- Soft tyre that lies flat as a toy robot's foot, and rolls upright in later vehicle kits.
- Datum: the floor and the upright wheel axis.
- It carries a stiff cup-shaped hub, 41.5 mm outside. Four upright ribs on its outside, 1.8 mm wide and 0.4 mm high, reach down to 1 mm above its open end and bite into the tyre. The hub's open end faces down, 19.5 mm above the floor. Its flange, 46.5 mm across, begins 41 mm above the floor.
- A child pushes the hub in by hand, and it must stay when the figure is lifted.
- The other foot's axis is 64 mm away, and the two must not touch.
- The figure weighs about 174 g on two feet, with its centre of mass 138 mm high. It must stand on an 8 degree slope.
- A hand may add 5 N per foot.
- 100,000 a year.

The slope needs 138 × tan 8° = 19 mm of base around the axis, and the neighbour allows just under 32 mm. A tyre 62 mm across and 30 high leaves a 2 mm gap. It stands on a ring of about 26.7 mm radius, good for nearly 11 degrees.

Solid rubber would be heavy and slow to cool, so it is a barrel shell with a 1.8 mm wall. A web near the floor carries an inner sleeve. The sleeve's bore is 0.6 mm tighter than the hub over 5.3 mm, which is its 6.5 mm less the lead-ins of sleeve and hub. The hub's ribs bite 0.4 mm deeper, and a 1.2 mm ledge sets the hub's height.

TPE grips the hub, and it also makes the barrel mouldable. The outer steel leaves first, so the shell is free to swell. Its rounded mouth then stretches from 25.3 to about 29.2 mm radius, 15 %, as air blows it off the core.

The part in build123d (millimetres):

```python
"""Tyre. A barrel shell on z = 0, open at the top. A web just above its rim carries a sleeve, with a ledge for the hub."""

from math import radians, tan
from build123d import *

CORE_DRAFT = 0.6
HUB_D = 41.5
TYRE_D, TYRE_H, TYRE_LIP_D, TYRE_WALL = 62, 30, 54, 1.8
HUB_SEAT, SLEEVE_L, LEDGE, TYRE_GRIP = 19.5, 6.5, 1.2, 0.6  # the hub's seat inside the tyre
TYRE_RIM = 2.5  # from the floor to the web
LEAN = tan(radians(CORE_DRAFT))

r, lip, mid, w = TYRE_D / 2, TYRE_LIP_D / 2, TYRE_H / 2, TYRE_WALL
mouth, seat, top, floor = lip - w - 0.3, (HUB_D - TYRE_GRIP) / 2, HUB_SEAT + SLEEVE_L, TYRE_RIM + w
slip = (top - floor) * LEAN
with BuildPart() as part:
    with BuildSketch(Plane.XZ) as section:
        with BuildLine():
            ThreePointArc((lip, 0), (r, mid), (lip, TYRE_H))
            Line((lip, TYRE_H), (mouth, TYRE_H))
            ThreePointArc((mouth, TYRE_H), (r - w, mid), (lip, floor))
            Polyline((lip, floor), (seat + w + slip, floor), (seat + w, top), (seat + 0.6, top), (seat + SLEEVE_L * LEAN, top - 0.8), (seat, HUB_SEAT),
                     (seat - LEDGE + 0.1, HUB_SEAT), (seat - LEDGE, HUB_SEAT - w), (seat, HUB_SEAT - w), (seat + slip, TYRE_RIM),
                     (mouth - 0.1, TYRE_RIM), (mouth, 0), (lip, 0))
        make_face()
        fillet(section.vertices().filter_by(lambda v: not mid < v.Y < top + 0.1), 0.5)
    revolve(axis=Axis.Z)

result = part.part
```
